A camera fork on a sewer crawler turns endlessly on this shaft, and every wire to the camera passes through it. Distances run back from the fork's rear face, which has a 20 mm centring bore, an O-ring of 25 and four M3 threads on a radius of 19.2. Two 28 × 37 × 4 lip seals lie from 4 to 12, and bearings of 25 × 37 × 7 from 12 to 19 and 23 to 30. A gear is screwed on behind them with four M2.5 on a radius of 9.6. A fixed slip-ring capsule of 12.5 reaches in from the rear to 18; plugs of 7 × 2.8 must pass. Fill gas arrives outside the shaft at 20.5. A snag puts 120 N on the fork 80 mm ahead of the face, and the drive 1.3 N m. Sewage reaches the front seal; 150 a year.

Lip seals in gritty water need a hard, smooth, rustproof track. I turn the shaft from stainless 420, harden the seal land and grind it.

The front flange is 46 across and 3.5 thick, with countersunk screws that leave the seals' side flat. A spigot of 19.96 centres it in the fork. The land of 28 carries both seals and ends in a shoulder for the first bearing. Behind it the journal is 24.98, which slides through both bearings, and the shaft ends 0.1 mm behind the second.

The bore is 13.5 right through: 0.5 mm clear all round the capsule, and wide enough for the plugs. The wall left at the journal is 5.7, and the M2.5 threads lie in its middle. A 2.5 mm cross hole between the bearings lets the gas into the bore.

The snag bends the shaft with 120 × 95.5 = 11.5 N m at the front bearing, about 8 MPa in a tube of 25 by 13.5.

CAD program (CadQuery, mm):

```python
"""Roll spindle. Z runs back along its axis; the fork's rear face lies at z = -39."""

import math
import cadquery as cq

PITCH = {2.5: 0.45}
CLEARANCE = {3: 3.4}
SUNK_HEAD = {3: (6.72, 2)}  # ISO 10642: head, key
BEARINGS = {"6805": (25, 37, 7)}
LEAD_IN = 0.5
SLIP = 0.02
ROLL_L = 38
HEAD_VALVE_Y = -18.5
ROLL_SEAL, ROLL_FRONT_BEARING, ROLL_REAR_BEARING = (28, 37, 4), -27, -16
ROLL_GEAR_Y = ROLL_REAR_BEARING + BEARINGS["6805"][2]
SPINDLE_FLANGE_D, SPINDLE_FLANGE, SPINDLE_PILOT_D, SPINDLE_BORE = 46, 3.5, 20, 13.5
SPINDLE_SCREWS = (19.2, 45, 360, 4)  # radius, first angle, span, count
ROLL_GEAR_SCREWS = (9.6, 45, 360, 4)
FORK_REAR = 80
TILT_Y = -(ROLL_L + 1 + FORK_REAR)


def turned(profile):
    """Revolves (radius, z) corners about Z."""
    return cq.Workplane("XZ").polyline(profile).close().revolve(360, (0, 0), (0, 1))


def tapped_hole(d, engaged):
    """The tool for a blind tapped hole, down from the origin, for a screw that engages so far."""
    pitch = PITCH[d]
    depth = round(engaged + 1.55 * pitch, 1)
    core = round(d - pitch - 0.001, 1 + (d < 3))
    core_depth = round(depth + 1.6 * pitch + 0.05, 1)
    tip = core_depth + core / 2 / math.tan(math.radians(59))
    return turned([(0, 0), (d / 2, 0), (d / 2, -depth), (core / 2, -depth), (core / 2, -core_depth), (0, -tip)])


SPINDLE_FRONT = TILT_Y + FORK_REAR
SPINDLE_END = ROLL_GEAR_Y + 0.1


def spindle_profile():
    pilot, back = SPINDLE_PILOT_D / 2 - 0.02, SPINDLE_FRONT - 2
    flange, land = SPINDLE_FRONT + SPINDLE_FLANGE, ROLL_FRONT_BEARING - LEAD_IN
    seat, bore = (BEARINGS["6805"][0] - SLIP) / 2, SPINDLE_BORE / 2
    return [
        (pilot - LEAD_IN, back),
        (pilot, back + LEAD_IN),
        (pilot, SPINDLE_FRONT),
        (SPINDLE_FLANGE_D / 2, SPINDLE_FRONT),
        (SPINDLE_FLANGE_D / 2, flange),
        (ROLL_SEAL[0] / 2, flange),
        (ROLL_SEAL[0] / 2, land),
        (ROLL_SEAL[0] / 2 - LEAD_IN, ROLL_FRONT_BEARING),
        (seat, ROLL_FRONT_BEARING),
        (seat, SPINDLE_END - LEAD_IN),
        (seat - LEAD_IN, SPINDLE_END),
        (bore + LEAD_IN, SPINDLE_END),
        (bore, SPINDLE_END - LEAD_IN),
        (bore, back + LEAD_IN),
        (bore + LEAD_IN, back),
    ]


part = turned(spindle_profile())

part = (
    part.copyWorkplane(cq.Workplane("XY", origin=(0, 0, SPINDLE_FRONT + SPINDLE_FLANGE)))
    .polarArray(*SPINDLE_SCREWS)
    .cskHole(CLEARANCE[3], SUNK_HEAD[3][0], 90, depth=SPINDLE_FLANGE)
)

gear_screw = tapped_hole(2.5, 5.2).val()
part = (
    part.copyWorkplane(cq.Workplane("XY", origin=(0, 0, SPINDLE_END)))
    .polarArray(*ROLL_GEAR_SCREWS)
    .cutEach(lambda loc: gear_screw.moved(loc), True)
)

journal = BEARINGS["6805"][0] / 2
part = (
    part.copyWorkplane(cq.Workplane("YZ", origin=(journal, 0, HEAD_VALVE_Y + 0.5)))
    .pushPoints([(0, 0)])
    .hole(2.5, journal - SPINDLE_BORE / 2 + 0.5)  # the fill gas goes through it into the bore, and out at both ends
)

result = part
```
